A cooling fan's mains socket stands on a narrow flat seat on the fan's plastic housing. This part goes between the two and closes the socket's underside. Positions are from the socket's centre, x along the seat.

- Seat: 35 mm wide, with M4 threaded inserts 4 mm deep at (8, ±11) and (−12, ±11) mm.
- Socket: 39 mm square, its floor 5 mm thick, held by four M4 x 12 screws that pass through this part into the inserts.
- A collar under the socket, 10.6 mm across and 3 mm long, guides the fan's cable at (−9, 0) mm and must be enclosed.
- 230 V inside; workshop dirt, splashes and knocks outside.
- 3,000 a year.

The socket is 4 mm wider than its seat, so without a plate its underside would lie open along both edges. The plate measures 60 by 72 mm with 8 mm corners, and is set 6 mm off the socket's centre along the seat.

Its thickness follows from the screws and the collar. Of a 12 mm screw, 5 mm lie in the socket's floor and 4 mm fill the insert, which leaves 3 mm. That is also the collar's length, so the collar ends flush with the seat.

An 11 mm hole takes the collar with 0.2 mm all round, and four 4.5 mm holes pass the screws.

Bare flat faces don't keep splashes out: water creeps between them, and along the screws and the cable to the 230 V. So I have the plate bedded in neutral-cure silicone. Before the socket is screwed down, each face gets an unbroken 2 mm bead round each of the five holes. The cable is coated with the same as it is drawn into the collar, which fills the gap between them. The inserts are open at the back, so the screws' threads are coated too. The screws squeeze the beads to a film, so the plate stays 3 mm thick.

I mould it in PA6-GF30 V0: it insulates, takes knocks without denting and won't feed a flame. A flat plate with straight holes needs only a simple two-part mould.

The model, in build123d:

```python
"""Plug plate."""

from build123d import *

CLEARANCE = {3: 3.4, 4: 4.5, 5: 5.5, 6: 6.6, 8: 9}
PLUG_PLATE, PLUG_PLATE_T, PLUG_PLATE_SHIFT = (60, 72), 3, 6
PLUG_SCREWS = [(x, y) for x in (8, -12) for y in (11, -11)]
PLUG_CABLE_X = -9

with BuildPart() as plate:
    with BuildSketch(), Locations((PLUG_PLATE_SHIFT, 0)):
        RectangleRounded(*PLUG_PLATE, 8)
    extrude(amount=PLUG_PLATE_T)  # both faces are sealed with silicone round every hole
    with Locations(*PLUG_SCREWS):
        Hole(CLEARANCE[4] / 2)
    with Locations((PLUG_CABLE_X, 0)):
        Hole(5.5)

result = plate.part
```
